Four of these in each dressing table, 1,200 a year, guide two wooden drawers and stop them when shut. Each is fixed in a wall housing 18.2 mm wide and 3 mm deep that runs from front to back. The drawer's side slides 1.5 mm from the wall and has a groove 18.5 mm wide and 5.2 mm deep, open at the rear; the back of the drawer's front, which ends the groove, must come to rest 6 mm behind the case's front. The case's back panel begins 371 mm behind that front. With the drawer 200 mm out and weighing 5 kg in all, the front end of each runner bears about 30 N downwards, and the groove presses up with about 5 N further back. Dry indoor air, and thousands of strokes.

Beech wears well against plywood and takes wax, so I rout the bar from it, 18 x 9 mm in section. With 3 mm in the housing, 6 mm stands out of the wall. The drawer is 1.5 mm away, so 4.5 mm engages, and 0.7 mm stays free at the groove's floor. The 18 mm width leaves 0.5 mm of play in the groove.

It is 360 mm long. Starting 6 mm behind the case's front, it stops the drawer flush and ends 5 mm short of the back panel.

The drawer is put in by hand, so the end needs a lead. Its corners are rounded to 6 mm in height, and the exposed face is bevelled 1.5 mm. A flat remains between them as the stop. Both ends are alike, so the piece can't be fitted the wrong way round.

Glue holds it, with two countersunk 3 mm screws 280 mm apart.

The model, in CadQuery:

```python
"""Runner. Both ends have a nose that leads into the drawer's groove.

Drawn lying on its back: the exposed face is up at Z = 0, and X is the height in the case.
Y runs from front to back, and Y = 0 is the runner's middle, 186 mm behind the case's front.
"""

import cadquery as cq

CLEAR = 3.5
SINK = 7
RUNNER_L = 360
RUNNER_W = 18
RUNNER_T = 9
RUNNER_PITCH = 280
NOSE_R, NOSE_BEVEL = 6, 1.5
BOTH = (-1, 1)
RUNNER_HOLES = [(0, s * RUNNER_PITCH / 2) for s in BOTH]

outline = (
    cq.Workplane("XY")
    .rect(RUNNER_W, RUNNER_L)
    .extrude(-RUNNER_T)
    .edges("|Z")
    .fillet(NOSE_R)
)

result = (
    cq.Workplane("XY")
    .rect(RUNNER_W, RUNNER_L)
    .extrude(-RUNNER_T)
    .edges("|X and >Z")
    .chamfer(NOSE_BEVEL)
    .intersect(outline)
    .pushPoints(RUNNER_HOLES)
    .cskHole(CLEAR, SINK, 90)
)
```
